On a roller deck, magazines and totes slide past this part, which keeps them straight and sets the lane's width.

- The deck is 640 mm wide in the direction of rolling, and nothing may stick out of it.
- The part rests on two sleeves of 12 mm diameter, 242 mm to each side of the deck's middle. Their tops are 5 mm above the rollers.
- Under each sleeve is a row of M6 threads at 25 mm pitch. Users move the part to suit the load, from above, with a hand key.
- When the vehicle brakes in reverse, a 100 kg load leans on it with about 300 N.
- Loads rub along its side, so nothing may catch them.
- 150 are made a year.

A plain 40 × 30 aluminium bar needs only sawing, two holes and a milling cut at each of its four corners. Folded sheet would be lighter, but it would need end caps and would dent.

It is 600 mm long, 20 mm inside the deck at each end. Standing 40 mm high, it touches loads from 5 to 45 mm above the rollers, where magazines and totes are stiff.

With 300 N at mid-span between screws 484 mm apart, the stress is 300 × 484 / 4 / 6,000 = 6 MPa. The bar itself is stiff enough, and the section gives height for guiding and depth for the screw heads. The softer link is its seat on sleeves only 12 mm wide, where it may rock a little.

The heads sink into counterbores 11 mm wide and 7 mm deep, so the top stays flat. The sides have no holes or steps and are powder coated. With square ends, a load that comes in 1 mm too far over runs against the 30 mm wide end and can jam. So both ends have a lead-in, 10 mm deep and 30 mm long, which steers a load that is up to 10 mm too far over back into the lane. One that is further over still meets the end. 540 mm of straight side remain between the lead-ins. They are cut on both sides of the bar, because users take it off to move it and may put it back either way round.

CAD program (CadQuery, mm):

```python
"""Guide bar. The origin is the middle of its underside, 5 mm above the rollers; y is the direction of rolling."""

import cadquery as cq

BOTH = (1, -1)
CLEAR = {3: 3.4, 4: 4.5, 5: 5.5, 6: 6.6, 8: 9}  # ISO 273 clearance holes
SHEET = 2
FIT_GAP = 1.5  # between the vehicle's frame and its outer sheet; here it only helps to place the screws
SIDE = 320
FRAME_Y = SIDE - SHEET - FIT_GAP
COLUMN_T = 30
PAD_T = 12
PAD_MILLED = 3.5
SEAT_Y = FRAME_Y - COLUMN_T - PAD_T + PAD_MILLED
GUIDE_H = 30
FORK_T = 12
FORK_Y = SEAT_Y - GUIDE_H - FORK_T / 2
GUIDE_L = 600
GUIDE_W = 30
GUIDE_BAR_H = 40
GUIDE_SINK = (11, 7)
GUIDE_LEAD = (10, 30)  # depth and length of the lead-ins, on both sides so that the bar fits either way round

x, y, (deep, long) = GUIDE_W / 2, GUIDE_L / 2, GUIDE_LEAD
half = [(x, y - long), (x - deep, y), (deep - x, y), (-x, y - long)]

bar = (
    cq.Workplane("XY")
    .polyline(half + [(-u, -v) for u, v in half])
    .close()
    .extrude(GUIDE_BAR_H)
    .faces(">Z")
    .workplane()
    .pushPoints([(0, s * FORK_Y) for s in BOTH])
    .cboreHole(CLEAR[6], GUIDE_SINK[0], GUIDE_SINK[1])
)

result = bar
```
